A sliding spool releases 125 bar of carbon dioxide into a net launcher when a servo presses its end. Positions run along its axis, y, with the valve shut.

- Bores: 8 mm from y = 1 to 21; 12 mm from y = -16 to 1.
- Passages, 5 mm: gas in at y = 7.5, out at y = -1.8.
- Seals: two O-rings, 5.1 x 1.6 mm.
- Servo lever: touches at y = 48.5, pushes toward -y for 5 mm, with 90 N wanted and 150 N at stall.
- Stop: a soft ring at y = -16, met after 5.2 mm.
- Return spring: 8.6 mm across, 19.5 mm long, standing on a seat at y = -20.
- Safety pin: 4 mm, crosses at y = 38, its end 2.2 mm from the axis; must hold the stalled servo.
- One shot a flight; 12 a year.

Shut, the gas must not push the spool, or the servo couldn't move it. So the charge stands round a 4.5 mm waist between two rings in the same 8 mm bore, and its forces cancel. After about 2 mm the inner ring leaves the bore. Gas then reaches the 11.92 mm piston and throws the spool open: up to 12.5 x π/4 x (12² - 8²) = 785 N.

It is turned from stainless 303, with all lands and grooves in one chucking to keep them in line. The grooves are 5.2 mm across and squeeze the rings by an eighth, enough to seal without needless friction.

The spring sits in a pocket 8.8 mm wide. The wall round it is 0.85 mm at the nose, where the gas outside gives 2 x 12.5 x 5.25² / (5.25² - 4.4²) = 84 MPa.

A groove 4.4 mm wide takes the safety pin. The pin bears about 3 mm off the axis, so 150 N bends the 4 mm neck at 72 MPa.

CAD program (CadQuery, mm):

```python
"""Valve spool. Shut, it holds the gas in its waist between two equal rings, so the gas doesn't push it. After 2 mm the inner ring leaves its bore, and the gas on the piston helps it open. Drawn about z, which is the brief's y, from the same zero"""

import math
import cadquery as cq

SPOOL_GLAND = 1.4
RING_GROOVE_W = 2
SPOOL_BORE = 8
PISTON_BORE = 12
SPOOL_PLAY = 0.08
SPOOL_TRAVEL = 5.2
STEP_Y = 1
FLAT_Y = -16
PISTON_FROM, PISTON_TO, SPOOL_NOSE_D, SPOOL_LIP_D, SPOOL_CENTRE = FLAT_Y + SPOOL_TRAVEL, -4.6, 10.5, 7.4, 2
SPOOL_RING_YS, WAIST_YS, WAIST_D = (3.6, 17), (5.4, 15), 4.5
SPRING_L = 19.5
SPRING_POCKET = 8.8
SPRING_SEAT_DEEP = 4
SPRING_FROM = FLAT_Y - SPRING_SEAT_DEEP
SPRING_TO = SPRING_FROM + SPRING_L
SERVO_AT = (12.4, 52, 212)  # ears' seat and output axis
LEVER_TIP_R = 3.5
BUTTON_Y = SERVO_AT[1] - LEVER_TIP_R - 0.1
SAFETY_D = 4
SAFETY_Y = 38
SAFETY_NECK = 4
SAFETY_PLAY = 0.2


def spool_grooves():
    """Middle, width and diameter of each groove in the spool."""
    return [*[(y, RING_GROOVE_W, SPOOL_BORE - 2 * SPOOL_GLAND) for y in SPOOL_RING_YS],
            (sum(WAIST_YS) / 2, WAIST_YS[1] - WAIST_YS[0], WAIST_D), (SAFETY_Y, SAFETY_D + 2 * SAFETY_PLAY, SAFETY_NECK)]


# The piston runs dry and has no ring: its play lets air out of the launcher's barrels, beyond the gas outlet, while the net's weights are pushed into them
stem, piston, nose, lip = (SPOOL_BORE - SPOOL_PLAY) / 2, (PISTON_BORE - SPOOL_PLAY) / 2, SPOOL_NOSE_D / 2, SPOOL_LIP_D / 2
spool = (
    cq.Workplane("XZ")
    .polyline([(0, SPRING_TO), (SPRING_POCKET / 2, SPRING_TO), (SPRING_POCKET / 2, PISTON_FROM), (piston, PISTON_FROM), (piston, PISTON_TO), (nose, PISTON_TO), (nose, STEP_Y), (stem, STEP_Y),
               (stem, SPOOL_RING_YS[0]), (lip, SPOOL_RING_YS[0]), (lip, WAIST_YS[1]), (stem, WAIST_YS[1]), (stem, BUTTON_Y - 0.5), (stem - 0.5, BUTTON_Y),
               (SPOOL_CENTRE / 2, BUTTON_Y), (0, BUTTON_Y - SPOOL_CENTRE / 2 * math.sqrt(3))])
    .close()
    .revolve(360, (0, 0), (0, 1))
)
for y, width, d in spool_grooves():
    spool = spool.cut(cq.Workplane("XY", origin=(0, 0, y - width / 2)).circle(PISTON_BORE).circle(d / 2).extrude(width))

result = spool
```
